- Underside of a small two-wheeled toy robot; carries a rear roller and the line sensors. 100,000 a year.
- Datum: floor under the axle's middle; x forward, y left, z up, mm.
- Axle bearings, 5 across, axis z 19, are lowered in from above and end at y ±21.8. Wheel hubs turn from y ±22.
- Drive feet rest at z 18.4, with 2 mm screws at x −5.8, y ±18.
- Sensor board rests at z 8.4, with screws at x 1.4, y ±16.8. Its shroud, 7 × 27.4, is centred at x 8 and must see the floor. The shroud's flange, 7.6 × 31.4 and 1.2 thick, lies under the board and needs a rest at each end.
- Roller 7 × 3.6 on a 1.5 pin at x −36, z 3.5. A child's lean puts 35 N on it. Two rails of the body pass above it, undersides at z 6.1, y ±5.
- The body's round wheel arches have radius 22.1 about the axle; its tail slot is 14.9 wide.
- A steel weight, 12 × 32 × 4, lies in the body above the tail, at x −41.6 to −29.6, z 8.15 to 12.15. It is open to the front, where this part must shut it in.
- Stay 1 mm clear of the floor.

Most of these interfaces are reached from above, so I make a moulded ABS tub that draws straight up, with a 1.2 mm floor at z 3. Above the axle its side walls are half discs of 21.85 mm radius, which close the wheel arches with 0.25 mm to spare. A notch 5.4 mm wide, open at the top, lets each axle bearing drop in.

Posts rise to the drive feet and the sensor board, and a 7.4 × 27.8 mm opening takes the shroud.

The tail is 14.6 mm wide and ends in two cheeks round the roller pin. The roller runs between 3 mm bosses set 4.1 mm apart. The cheeks stand 0.5 mm further back, so the moulding mark on the roller's side can't rub. The pin hole is 1.48 mm for a press fit and needs the mould's one side slide.

The cheek tops are at z 5.9. Under 35 N the tail gives 0.2 mm, then the body's rails bear on it directly instead of bending it further.

The part in CadQuery (millimetres):

```python
"""Floor plate."""

import cadquery as cq
from math import radians, tan

WALL, THIN = 1.6, 1.2
DRAFT = 0.6
GATE_WELL = 0.5  # room for a gate's vestige, beside a face that runs or fits
SIDES = (1, -1)  # left, right
PILOT_D = 1.6
PILOT_L = 7
BOSS_D = 4.2
TYRE_R = 19
AXLE_Z = TYRE_R
ROLLER_X, ROLLER_D, ROLLER_W, TAIL_W, TAIL_X = -36, 7, 3.6, 14.6, -41.5
ROLLER_BOSS_D = 3
ROLLER_SLOT = (ROLLER_D + 1.2, ROLLER_W + 0.5)  # its length, and its width between the thrust bosses
BELLY_Z = 3
WEIGHT_X = (-41.6, -29.6)
WEIGHT_Z = 8.15
WEIGHT_T = 4
BARREL_R = 23.7
BELLY_W, BELLY_X, BELLY_R = 21.8, 17, 11
SKID_X, SKID_Y, SKID_Z = (4, 9.5), (14.2, 21.3), 2.9  # a pad at each end of the sensor shroud
SENSOR_X = 8
SENSOR_PITCH = 4.4
SENSOR_CELL = (5, 3.4)
SHROUD_WALL = 1
PIN_D = 1.5
KNURL_PRESS = 0.02  # on the pin's plain wire; a knurl on the pin, rolled about 0.15 larger, gives the grip
BEARING_D = 5.1
FOOT_SCREW = (-5.8, 18)
SENSOR_Z = 8.4
SENSOR_SCREWS = [(1.4, s * 16.8) for s in SIDES]


def across_y(y):
    """The workplane at y, whose sketch coordinates are X and Z."""
    return cq.Workplane("XZ", origin=(0, y, 0))


def across_z(z):
    return cq.Workplane("XY", origin=(0, 0, z))


def peg(across, root, tip, at, d, draft=DRAFT):
    """A round boss or core pin, d across at its tip, with draft toward its root."""
    a, b = across(root).plane.toWorldCoords(at), across(tip).plane.toWorldCoords(at)
    length = abs(tip - root)
    if not draft:
        return cq.Workplane(obj=cq.Solid.makeCylinder(d / 2, length, a, b - a))
    return cq.Workplane(obj=cq.Solid.makeCone(d / 2 + length * tan(radians(draft)), d / 2, length, a, b - a))


def pilot(across, mouth, floor, at):
    """The cored hole for a tapping screw."""
    return peg(across, mouth, floor, at, PILOT_D + 0.08 - 2 * abs(floor - mouth) * tan(radians(DRAFT)))


def rib(root, tip, at, w, h, r=0, draft=DRAFT):
    """An upright rib or pocket, w by h at its tip with corners of r, with draft toward its root."""
    grow, rims = abs(tip - root) * tan(radians(draft)), []
    for level, g in ((root, grow), (tip, 0)):
        rim = cq.Sketch().rect(w + 2 * g, h + 2 * g)
        if r:
            rim = rim.vertices().fillet(r + g)
        rims.append(rim.moved(cq.Location(cq.Vector(at[0], at[1], level))))
    if not draft:
        return cq.Workplane("XY").placeSketch(rims[0]).extrude(tip - root)
    return cq.Workplane("XY").placeSketch(*rims).loft(ruled=True)


def block(x0, x1, y0, y1, z0, z1):
    return cq.Workplane("XY").box(x1 - x0, y1 - y0, z1 - z0, centered=False).translate((x0, y0, z0))


def both(body):
    return body.mirror("XZ", union=True)


def turned(profile):
    """A body of revolution about Y from corners given as radius and distance along the axis."""
    return cq.Workplane("XY").polyline(profile).close().revolve(360, (0, 0, 0), (0, 1, 0))


def drum(r):
    return peg(across_y, -30, 30, (0, AXLE_Z), 2 * r, 0)


def belly(wall=0):
    """The floor plate's bottom and rounded front seen from the side, or the room behind them."""
    r, x, z = BELLY_R - wall, BELLY_X - wall, BELLY_Z + wall
    return (
        across_y(30)
        .moveTo(x, z + r)
        .lineTo(x + 0.6, 60)
        .lineTo(-70, 60)
        .lineTo(-70, z)
        .lineTo(x - r, z)
        .tangentArcPoint((x, z + r), relative=False)
        .close()
        .extrude(60)
    )


def tub_width(inside=False):
    """The floor plate's width, with draft from the axle's height, or the width between its walls."""
    lean = 40 * tan(radians(DRAFT))
    if inside:
        half = [(BELLY_W - THIN - lean, AXLE_Z - 40), (BELLY_W - THIN + lean, AXLE_Z + 40)]
    else:
        half = [(BELLY_W - lean, AXLE_Z - 40), (BELLY_W, AXLE_Z), (BELLY_W - lean, AXLE_Z + 40)]
    corners = half + [(-y, z) for y, z in half[::-1]]
    return cq.Workplane("YZ", origin=(-70, 0, 0)).polyline(corners).close().extrude(110)


def notch(at, width):
    """A slot along Y with a round end at a point, open upward."""
    x, z = at
    return (
        across_y(30)
        .moveTo(x - width / 2, z)
        .threePointArc((x, z - width / 2), (x + width / 2, z))
        .lineTo(x + width / 2 + 0.6, z + 50)
        .lineTo(x - width / 2 - 0.6, z + 50)
        .close()
        .extrude(60)
    )


def shroud_size(grow=0):
    return SENSOR_CELL[0] + 2 * (SHROUD_WALL + grow), 5 * SENSOR_PITCH + SENSOR_CELL[1] + 2 * (SHROUD_WALL + grow)


def roller_pin_hole():
    return bore(PIN_D - KNURL_PRESS, TAIL_W / 2, -TAIL_W / 2, 0.3).translate((ROLLER_X, 0, ROLLER_D / 2))


def bore(d, start, end, lead=0.2):
    """A hole along Y, d across, with a lead-in at its start."""
    way = 1 if end > start else -1
    return turned([(0, start), (d / 2 + lead, start), (d / 2, start + way * lead), (d / 2, end), (0, end)])


roller, ledge, top, seat = (ROLLER_X, ROLLER_D / 2), (AXLE_Z - 0.8, AXLE_Z + 0.4), BELLY_Z + THIN, AXLE_Z - THIN / 2

skid = rib(top + 1, SKID_Z, (sum(SKID_X) / 2, sum(SKID_Y) / 2), SKID_X[1] - SKID_X[0], SKID_Y[1] - SKID_Y[0], 0.5, 2)
plate = (
    drum(BARREL_R - WALL - 0.25)
    .cut(block(-40, 40, -40, 40, -10, ledge[0]).cut(belly()))
    .intersect(tub_width())
    .union(both(skid))
    .cut(belly(THIN).union(block(0, 40, -30, 30, ledge[1], 60)).intersect(tub_width(True)))
    .cut(notch((0, AXLE_Z), BEARING_D + 0.3))
)

# Posts under the drive feet, the sensor board's bosses, and rests for its shroud
post = peg(across_z, top - 0.5, seat, FOOT_SCREW, BOSS_D - 0.2).union(
    rib(top - 0.5, seat - 1, (FOOT_SCREW[0], FOOT_SCREW[1] + 2.2), 1, 1.6)
)
plate = (
    plate.union(both(post))
    .cut(both(pilot(across_z, seat, seat - PILOT_L, FOOT_SCREW)))
    .cut(both(peg(across_z, BELLY_Z, seat - PILOT_L - THIN, FOOT_SCREW, 1.8)))
)
for at in SENSOR_SCREWS:
    plate = plate.union(peg(across_z, top - 0.5, SENSOR_Z, at, BOSS_D))
plate = plate.union(both(rib(top - 0.5, SENSOR_Z - THIN, (SENSOR_X - 1, shroud_size()[1] / 2 + 1.3), 4, 0.9)))
for at in SENSOR_SCREWS:
    plate = plate.cut(peg(across_z, SENSOR_Z, BELLY_Z + 0.9, at, PILOT_D, 0))
plate = plate.cut(rib(0, SENSOR_Z, (SENSOR_X, 0), *shroud_size(0.2), 0.8, draft=0))

# Tail with the roller's cheeks
cheeks = turned([
    (0, -TAIL_W / 2),
    (1.6, -TAIL_W / 2),
    (2.4, 1.6 - TAIL_W / 2),
    (2.4, TAIL_W / 2 - 1.6),
    (1.6, TAIL_W / 2),
    (0, TAIL_W / 2),
]).translate((roller[0], 0, roller[1]))
plate = (
    plate.union(block(TAIL_X, -12, -TAIL_W / 2, TAIL_W / 2, BELLY_Z, BELLY_Z + WALL))
    .union(both(rib(top - 0.5, WEIGHT_Z + WEIGHT_T + 0.3, (WEIGHT_X[1] + 2.2, 5.5), 4, 1)))  # shut the weight in
    .union(cheeks)
    .cut(rib(0, 10, (ROLLER_X, 0), ROLLER_SLOT[0], ROLLER_SLOT[1] + 2 * GATE_WELL, draft=0))
    .union(both(peg(across_y, ROLLER_W, ROLLER_SLOT[1] / 2, roller, ROLLER_BOSS_D, 0)))  # the roller's gate passes outside these
    .cut(roller_pin_hole())
)

result = plate
```
